We need the lugs that hinge a sludge robot's lifting cradle to its rear cross beam. They work in pairs, one pair on each side, and each pair holds a 20 mm pin.

Datum is the beam's centre. The beam is 50 mm square tube with 4 mm walls and 8 mm corner radii. The pin lies 43 mm behind the datum and 86 mm above it. The two lugs of a pair leave a 24 mm gap for the cradle's ear. That gap starts 103 mm from the robot's middle, and a 160 mm barrel on the middle line must slide out past the inner lugs. With the cradle down, its tail plate hangs over the beam: rear face 2 mm ahead of the datum, lower edge 60 mm above it.

When the lift cylinder stalls, each lug takes 5 kN forward at the pin. Sewage, often submerged. 80 a year.

The load is a forward pull high above the beam, so the joint to the beam matters more than the eye. A lug standing only on the top wall would bend that 4 mm wall. I let it straddle the tube instead: a 10 mm strap runs over the top and down the front, and a leg runs down the back, so welds on the upright walls take the moment.

It is laser-cut from 10 mm 304, which resists the sewage and welds to the beam. A 0.5 mm gap at the front lets it drop on from above, and the weld closes it. Both inside corners have a 6 mm radius, which clears the tube's 8 mm corners. The back one lies at the root of the leg that the forward pull stretches; if it were sharp, a crack could start there.

Just above the strap the lug is about 54 mm wide. There 5 kN x 51 mm gives 52 MPa, a quarter of the yield. The eye has a 24 mm radius, which leaves 14 mm round the pin. The front edge slopes back to clear the tail plate. The laser cuts the eyes at 19 mm, not at the finished 20 mm that the program draws. They are opened up and reamed in line to 20 mm after welding, so both pins turn freely.

CAD program (FreeCAD, mm):

```python
"""Pivot lug.

Drawn from the robot's side: x runs to the tail, y up. The centre of the rear beam, the brief's datum, lies at (197, 122).
"""

import math
import FreeCAD as App
import Part
from FreeCAD import Vector

BEAM = 50
BOX_R = 8
BEAMS = [(-185, 95), (197, 122)]  # front and rear
PIVOT = (240, 208)
PIVOT_D = 20
LUG_T = 10
PIVOT_LUG_R = 24
LUG_STRAP, LUG_FIT, LUG_CORNER = 10, 0.5, 6  # each lug straddles the beam: the strap over its front, the gap that the weld closes, and the radius of both corners inside


def polar(r, angle, centre=(0, 0)):
    return centre[0] + r * math.cos(math.radians(angle)), centre[1] + r * math.sin(math.radians(angle))


def lug(centre, r, *feet):
    """A round end about centre, joined by its tangents to the feet, which run anticlockwise."""
    def touch(foot, way):
        reach = Vector(*foot) - Vector(*centre)
        return polar(r, math.degrees(math.atan2(reach.y, reach.x) + way * math.acos(r / reach.Length)), centre)
    first, last = touch(feet[0], -1), touch(feet[-1], 1)
    sides = Part.makePolygon([Vector(*point) for point in (first, *feet, last)])
    end = Part.Arc(Vector(*last), Vector(*polar(r, 90, centre)), Vector(*first)).toShape()
    return Part.Face(Part.Wire(sides.Edges + [end]))


def upright_edges(shape, *points):
    """The edges along z that stand on the given points of the outline."""
    middles = [Vector(point[0], point[1], LUG_T / 2) for point in points]
    return [e for e in shape.Edges if any(e.CenterOfMass.distanceToPoint(m) < 0.01 for m in middles)]


y, z = BEAMS[1]
front, back, top, foot = y - BEAM / 2 - LUG_FIT, y + BEAM / 2, z + BEAM / 2, z - BEAM / 2 + BOX_R
throat, knee = (y - 1, top + LUG_STRAP), (front - LUG_STRAP, top + LUG_STRAP)
outline = lug(PIVOT, PIVOT_LUG_R, throat, knee, (knee[0], foot), (front, foot), (front, top), (back, top), (back, foot), (back + 12, foot))
p = outline.extrude(Vector(0, 0, LUG_T))
p = p.makeFillet(BOX_R + LUG_STRAP, upright_edges(p, throat, knee))
p = p.makeFillet(LUG_CORNER, upright_edges(p, (front, top), (back, top)))
p = p.cut(Part.makeCylinder(PIVOT_D / 2, LUG_T, Vector(*PIVOT)))

result = p
Part.show(result)
```
